- One of 118 rollers that carry a slow gearbox shaft, in two rows of 59 with nothing between neighbours.
- Runs between an inner track of 161.5 mm and an outer raceway of 179.6 mm, with 0.1 mm total radial clearance on diameter.
- Guided endways by two flat flanks 12.44 mm apart. It needs a few hundredths of a millimetre of end play.
- From each flank, the first 0.8 mm of the inner track is taken up by a grinding undercut and can't carry load.
- Worst load: 19.8 kN across the roller at or near standstill. The contact stress should stay under 4,000 MPa.
- Oil at 100 °C, shaft at 100 rpm.
- 354,000 a year.

The two tracks set the diameter: (179.6 − 161.5 − 0.1) / 2 = 9 mm. A length of 12.4 mm leaves 0.04 mm between the flanks.

At 354,000 a year, cold-heading from 100Cr6 wire is the natural route, followed by hardening to 61 HRC, tumbling, and grinding of the ends and diameter. The 0.8 mm corner radius lets the die fill and spans the undercut, which leaves 10.8 mm in contact.

On the inner track the mean stress along that line is 0.418 × √(19,800 × 207,000 × 0.235 / 10.8) ≈ 3,950 MPa, only just below the limit. A plain cylinder would peak above that at its edges, so a taper 1.2 mm long drops 0.006 mm on radius between the straight middle and each corner. The flat ends bear on the flanks and keep the roller square.

The part in FreeCAD (millimetres):

```python
"""Roller."""

import FreeCAD as App
import Part
from FreeCAD import Vector

ROLLER_D = 9
ROLLER_L = 12.4
ROLLER_CORNER = 0.8
RELIEF_L, RELIEF = 2, 0.01

r, end = ROLLER_D / 2, ROLLER_L / 2

bottom = Part.makeCone(r - RELIEF, r, RELIEF_L, Vector(0, 0, -end))
middle = Part.makeCylinder(r, ROLLER_L - 2 * RELIEF_L, Vector(0, 0, RELIEF_L - end))
top = Part.makeCone(r, r - RELIEF, RELIEF_L, Vector(0, 0, end - RELIEF_L))
roller = bottom.multiFuse([middle, top]).removeSplitter()

end_edges = [e for e in roller.Edges if abs(abs(e.CenterOfMass.z) - end) < 1e-4]
roller = roller.makeFillet(ROLLER_CORNER, end_edges)

result = roller
Part.show(result)
```
